A dust bin slides backwards out of a robot vacuum. It needs a catch that snaps home by itself and is released by pressing down with a thumb. Datum: body axis at floor level, x backwards, z up.

- Lip on the body: front face at x 147.1, lower edge at z 68.5, y ±10. The catch hooks in front of it.
- Guides on the bin: two channels, x 144 to 148.2, between |y| 11.3 and 13.15. They end in a shelf at z 41.6 and an upper stop at z 66.4. They are open toward each other. Their front walls stand at x 144 at z 52, and lean forward from there by 0.6°, both upward and downward.
- Spring: 5 mm outside, 4 mm inside, standing on the shelf at x 147, y 0. It is 10.4 long at rest and pushes up with 3 N, or 5.4 N when 2.5 mm shorter.
- Thumb opening in the bin's rear wall: y ±11.1, z 49.3 to 64; outer surface at x 154.5.
- Fine dust, no lubricant, thousands of cycles.
- One per machine, 200,000 a year.

A part that slides dry in dust suggests acetal, injection moulded. Its mould opens front to back, so it needs no slide.

Two runners, 1.7 mm thick and 22 mm long, ride in the channels with 0.1 mm of play at front and back. That length against a 4 mm depth keeps the catch from tilting and jamming when the thumb presses off centre.

The barb rises 1.6 mm above the lip's lower edge, in front of it. Its front is a 30° ramp: against 4.5 N of spring when the barb is 1.6 mm down, with friction of 0.2 on the ramp and in the channels, the bin goes home with some 5 N of push. The rear face is upright, so pulling the bin doesn't release it.

The runners' feet stand 2.5 mm above the shelf. They end the stroke there, 0.9 mm more than the barb needs.

The thumb ledge is 21.6 mm wide and ends about level with the bin's outer surface. Under it a 3.6 mm peg holds the spring in place.

The model, in FreeCAD:

```python
"""Bin catch."""

import math
import FreeCAD as App
import Part
from FreeCAD import Vector

RIB_DRAFT = 0.6
RIM = 155
TAIL_Z = 68.5
BIN_RIM = 52
CATCH_HALF, CATCH_X, CATCH_TRAVEL, CATCH_SHELF = 13, 147, 2.5, 41.6
CATCH_FOOT, CATCH_TOP, CATCH_RUNNER = CATCH_SHELF + CATCH_TRAVEL, 66.4, 1.7  # its two runners
GUIDE_FRONT, GUIDE_BACK, GUIDE_PLAY = 144, 148.2, 0.1  # they run in the bin's two channels
CATCH_LEDGE = 52
BARB_RAMP = 30
BARB_BITE = 1.6


def outline(*points):
    """A polygon in a side view (x, z)."""
    corners = [Vector(x, 0, z) for x, z in points]
    return Part.Face(Part.makePolygon(corners + corners[:1]))


def slab(x, y0, y1, z0, z1):
    """A rectangular section across x."""
    return Part.makePolygon([Vector(x, y0, z0), Vector(x, y1, z0), Vector(x, y1, z1), Vector(x, y0, z1), Vector(x, y0, z0)])


def across(face, half):
    """A side view (x, z) drawn out to both sides."""
    return face.translated(Vector(0, -half, 0)).extrude(Vector(0, 2 * half, 0))


def both_sides(shape):
    return [shape, shape.mirror(Vector(0, 0, 0), Vector(0, 1, 0))]


plate, peak, inner = CATCH_X - 2.2, TAIL_Z + BARB_BITE, CATCH_HALF - CATCH_RUNNER
nose = CATCH_X - 0.7 - (BARB_BITE + 0.4) / math.tan(math.radians(BARB_RAMP))
barb = outline((plate, CATCH_TOP - 1), (CATCH_X, CATCH_TOP - 1), (CATCH_X, peak - 0.3), (CATCH_X - 0.3, peak), (CATCH_X - 0.7, peak), (nose, TAIL_Z - 0.4),
               (nose, TAIL_Z - 1.3), (plate, TAIL_Z - 1.4))
front, back = GUIDE_FRONT + GUIDE_PLAY, GUIDE_BACK - GUIDE_PLAY
runner = outline((front - 0.08, CATCH_FOOT), (back, CATCH_FOOT), (back, CATCH_TOP), (front - 0.15, CATCH_TOP), (front, BIN_RIM))  # its front follows the draft of the channels' front walls

catch = across(barb, 8)
wall = Part.makeBox(CATCH_X - plate, 2 * CATCH_HALF, CATCH_TOP - CATCH_LEDGE, Vector(plate, -CATCH_HALF, CATCH_LEDGE))
runners = both_sides(runner.translated(Vector(0, inner, 0)).extrude(Vector(0, CATCH_RUNNER, 0)))

# the thumb presses this down
tip, half = RIM - 0.6, inner - 0.5
inset = (tip - CATCH_X) * math.tan(math.radians(RIB_DRAFT))
ledge = Part.makeLoft([
    slab(CATCH_X, -half, half, CATCH_LEDGE, CATCH_LEDGE + 2.4),
    slab(tip, inset - half, half - inset, CATCH_LEDGE + inset, CATCH_LEDGE + 2.4 - inset),
], True, True)

pin = Part.makeCylinder(3.6 / 2, CATCH_LEDGE + 1 - (CATCH_FOOT + 0.5), Vector(CATCH_X, 0, CATCH_FOOT + 0.5))

result = catch.multiFuse([wall] + runners + [ledge, pin]).removeSplitter()
Part.show(result)
```
